One side of a camper cabinet's two-door cupboard is an upright that also ends the loading bin next to it. It stands on the floor under a worktop at 728, and runs from the front frame's inner face (the datum) to the van's wall at 380. A rail 15 thick and 70 high passes under the worktop with its front at 353. On the cupboard side it carries a 1.1 kg door by hinge plates screwed at 37, at heights 143, 175, 523 and 555, a 10 kg shelf on 5 mm pins at 125 and 325 (heights 286, 350, 414) with a locking pin at 225, 17.5 above each pair, and a low rail at 353 to 368, 14 to 84 high. A floor angle on the same side takes two M5 bolts at 287 and 313, 32 high. The bin's shelf, at 235 to 250 high, brings 123 N to the other side; the worktop may bring 540 N. The shop needs 300 a year.

Door, shelf, bin and worktop all hang on one board, so it is a plain 380 x 728 mm upright in 15 mm birch plywood, drilled from both faces. Only the rear top corner is cut, with a 27 x 70 notch that the upper rail rests in.

The hinge plates' holes are 2.5 mm pilots, 11 deep. The shelf has nine holes, 4.9 mm across and 10 deep, so that 5 mm pins press in at any of the three heights and a third pin holds the shelf down.

Two cams and a dowel in the top edge lock the worktop, and three cams and two dowels in the front edge lock the frame. All five cams are bored from the bin side, away from the hinges and pins. Two countersunk holes near the foot take a floor angle's bolts.

The model, in OpenSCAD:

```openscad
// Cupboard divider. The brief's datum, the front frame's inner face, is at x = 40 here.

$fn = 96;
eps = 0.01;

PLY = 15;
HEIGHT = 743;
DEPTH = 420; // the van's wall
TOP = HEIGHT - PLY; // underside of the worktop
FRONT_X = 25; // the front frame stands back to take the folded table
INNER_X = FRONT_X + PLY;
BIN_Z = 235;
// rear rails
RAIL_H = 70;
RAIL_X = 393;
RAIL_SCREW_ZS = [674, 698];
TIE_Z = 14; // behind the cupboards, which stand on the van's floor
RELIEF_R = 5; // room for the router in inside corners
SILL = 89;
CUPBOARD_H = 520;
PIN_D = 5;
PIN_L = 20;
PIN_XS = [165, 365];
PIN_ZS = [286, 350, 414];
PIN_HOLE = 4.9;
PIN_SEAT_DEPTH = 3;
LOCK_X = 265;
LOCK_RISE = PLY - PIN_SEAT_DEPTH + PIN_D + 0.5; // a pin over each end keeps the shelf in its seats
CAM_D = 15;
CAM_DEPTH = 12;
CAM_EDGE = 24;
BOLT_HOLE = 8;
BOLT_PILOT = 5;
BOLT_THREAD_L = 11;
CAM_ZS = [100, 364, 604];
CAM_XS = [120, 290];
RAIL_PITCH = 32;
DOWEL_D = 6;
DOWEL_L = 30;
DOWEL_IN = 12;
DOWEL_ZS = [190, 500];
DOWEL_XS = [75, 385];
TOP_DOWEL_X = 205;
M5_CLEAR = 5.5;
M5_HEAD = 11.2;
ANGLE_PITCH = 26;
ANGLE_BOLT_Z = 32;
ANCHOR_X = 340;
SCREW_PILOT = 2.5;
METAL = 2; // flanges of the fittings
HINGE_PITCH = 380;

function pair(pitch) = [-pitch / 2, pitch / 2];

PIN_SPOTS = concat([for (x = PIN_XS) [x, 0]], [[LOCK_X, LOCK_RISE]]);

// The panel lies flat: x is the pod's depth, y its height
module cupboard_face_hole(x, z, d, depth) {
    translate([x, z, -eps])
        cylinder(h = depth + eps, d = d);
}

module bin_face_hole(x, z, d, depth) {
    translate([x, z, PLY - depth])
        cylinder(h = depth + eps, d = d);
}

module front_edge_hole(z, d, depth) {
    translate([INNER_X - eps, z, PLY / 2])
        rotate([0, 90, 0])
            cylinder(h = depth + eps, d = d);
}

module top_edge_hole(x, d, depth) {
    translate([x, TOP + eps, PLY / 2])
        rotate([90, 0, 0])
            cylinder(h = depth + eps, d = d);
}

module notch_edge_hole(z, d, depth) {
    translate([RAIL_X + eps, z, PLY / 2])
        rotate([0, -90, 0])
            cylinder(h = depth + eps, d = d);
}

module csk_hole(x, z) {
    translate([x, z, -eps])
        cylinder(h = PLY + 2 * eps, d = M5_CLEAR);
    translate([x, z, PLY - M5_HEAD / 2])
        cylinder(h = M5_HEAD / 2 + eps, r1 = 0, r2 = M5_HEAD / 2 + eps);
}

module panel() {
    linear_extrude(PLY)
        difference() {
            polygon([
                [INNER_X, 0],
                [DEPTH, 0],
                [DEPTH, TOP - RAIL_H], // notch for the top rail
                [RAIL_X, TOP - RAIL_H],
                [RAIL_X, TOP],
                [INNER_X, TOP],
            ]);
            translate([RAIL_X, TOP - RAIL_H])
                circle(r = RELIEF_R);
        }
}

// Cams, with their bolts and dowels, to the front frame and the worktop
module frame_joints() {
    for (z = CAM_ZS) {
        bin_face_hole(INNER_X + CAM_EDGE, z, CAM_D, CAM_DEPTH);
        front_edge_hole(z, BOLT_HOLE, CAM_EDGE - 4);
    }
    for (z = DOWEL_ZS)
        front_edge_hole(z, DOWEL_D, DOWEL_L - DOWEL_IN + 1);
    for (x = CAM_XS) {
        bin_face_hole(x, TOP - CAM_EDGE, CAM_D, CAM_DEPTH);
        top_edge_hole(x, BOLT_HOLE, CAM_EDGE - 4);
    }
    top_edge_hole(TOP_DOWEL_X, DOWEL_D, DOWEL_L - DOWEL_IN + 1);
}

// Bolts and dowels of the bin shelf
module bin_shelf_holes() {
    shelf_z = BIN_Z + PLY / 2;
    for (x = CAM_XS)
        bin_face_hole(x, shelf_z, BOLT_PILOT, BOLT_THREAD_L + 1);
    for (x = DOWEL_XS)
        bin_face_hole(x, shelf_z, DOWEL_D, DOWEL_IN);
}

// Bolt over a dowel for the cupboard rail
module cupboard_rail_holes() {
    rail_x = RAIL_X + PLY / 2;
    dowel_z = TIE_Z + RAIL_H / 2 + pair(RAIL_PITCH)[0];
    bolt_z = TIE_Z + RAIL_H / 2 + pair(RAIL_PITCH)[1];
    cupboard_face_hole(rail_x, bolt_z, BOLT_PILOT, BOLT_THREAD_L + 1);
    cupboard_face_hole(rail_x, dowel_z, DOWEL_D, DOWEL_IN);
}

// Through bolts of the floor angle
module floor_angle_holes() {
    for (dx = pair(ANGLE_PITCH))
        csk_hole(ANCHOR_X + dx, ANGLE_BOLT_Z);
}

// Screws of the hinge arms and of the top rail
module screw_holes() {
    for (hinge = pair(HINGE_PITCH), dz = pair(32))
        cupboard_face_hole(FRONT_X + PLY + 37, SILL + CUPBOARD_H / 2 + hinge + dz,
                           SCREW_PILOT, 12 - METAL + 1);
    for (z = RAIL_SCREW_ZS)
        notch_edge_hole(z, SCREW_PILOT, 40 - PLY + 1);
}

// Pins of the adjustable shelf
module pin_holes() {
    for (spot = PIN_SPOTS, z = PIN_ZS)
        cupboard_face_hole(spot[0], z + spot[1], PIN_HOLE, PIN_L / 2);
}

difference() {
    panel();
    frame_joints();
    bin_shelf_holes();
    cupboard_rail_holes();
    floor_angle_holes();
    screw_holes();
    pin_holes();
}
```
